In a floor jack's ram, oil at up to 700 bar drives this part along an 80 mm bore, and it pushes a 40 mm rod with 352 kN. Measured from the bore's flat floor, where it rests when lowered, three oil ports open in the floor between 30 and 38 mm from the axis and must stay open, a 1.5 mm spill hole in the wall at 197 mm has to be uncovered just before the end of travel, and a nut at 248 mm stops the part after 192 mm. The rod ends in a flat 37 mm across and has a 10.1 mm cross hole 13 mm from that end; it must stay attached and in line. The yearly need is 400.

The nut's position less the travel gives the length: 248 − 192 = 56 mm. It is turned from 42CrMo4 bar, because the rod's end presses on the socket's floor with 352 kN / 1,075 mm² = 327 MPa.

The socket is 26 mm deep, which keeps the rod in line and leaves 30 mm of solid metal under it. A 10 mm cross hole, 43 mm from the foot, takes a spring pin that only keeps the rod in.

At the foot a boss 40 mm across and 1.5 mm high lands on the floor, inside the ring of ports. An 8 mm wide groove near the foot holds a 70 × 80 × 7 cup, whose lip passes the spill hole's edge about 3 mm before the stop. Behind it a 15.2 mm groove takes a split guide ring, which keeps the 79.7 mm steel lands off the bore.

The model, in CadQuery:

```python
"""Piston. It bottoms on a boss, which keeps the ports open."""

import cadquery as cq

BORE = 80
PISTON_L = 56
CUP_D, CUP_Z, CUP_H, GUIDE_D, GUIDE_Z, GUIDE_H, ROD_Z = 70, 5, 7, 75, 19, 15, 30
ROD_D = 40
ROD_PIN_Z = 13
ROD_PIN_D = 10


def turned(*corners):
    """A solid about z, from the corners of its half section as (diameter, z)."""
    return (
        cq.Workplane("XZ")
        .polyline([(d / 2, z) for d, z in corners])
        .close()
        .revolve(360, (0, 0, 0), (0, 1, 0))
    )


land, cup_end, guide_end = BORE - 0.3, CUP_Z + CUP_H + 1, GUIDE_Z + GUIDE_H + 0.2
part = turned(
    (0, 0), (BORE / 2, 0), (BORE / 2, 1.5), (BORE - 4, 1.5), (BORE - 2, 2.5), (BORE - 2, CUP_Z),
    (CUP_D, CUP_Z), (CUP_D, cup_end), (land, cup_end), (land, GUIDE_Z),
    (GUIDE_D, GUIDE_Z), (GUIDE_D, guide_end), (land, guide_end), (land, PISTON_L),
    (ROD_D, PISTON_L), (ROD_D, ROD_Z), (0, ROD_Z),
)
rod_pin = (
    cq.Workplane("XZ", origin=(0, 0, ROD_Z + ROD_PIN_Z))
    .circle(ROD_PIN_D / 2)
    .extrude(BORE, both=True)
)

result = part.cut(rod_pin)
```
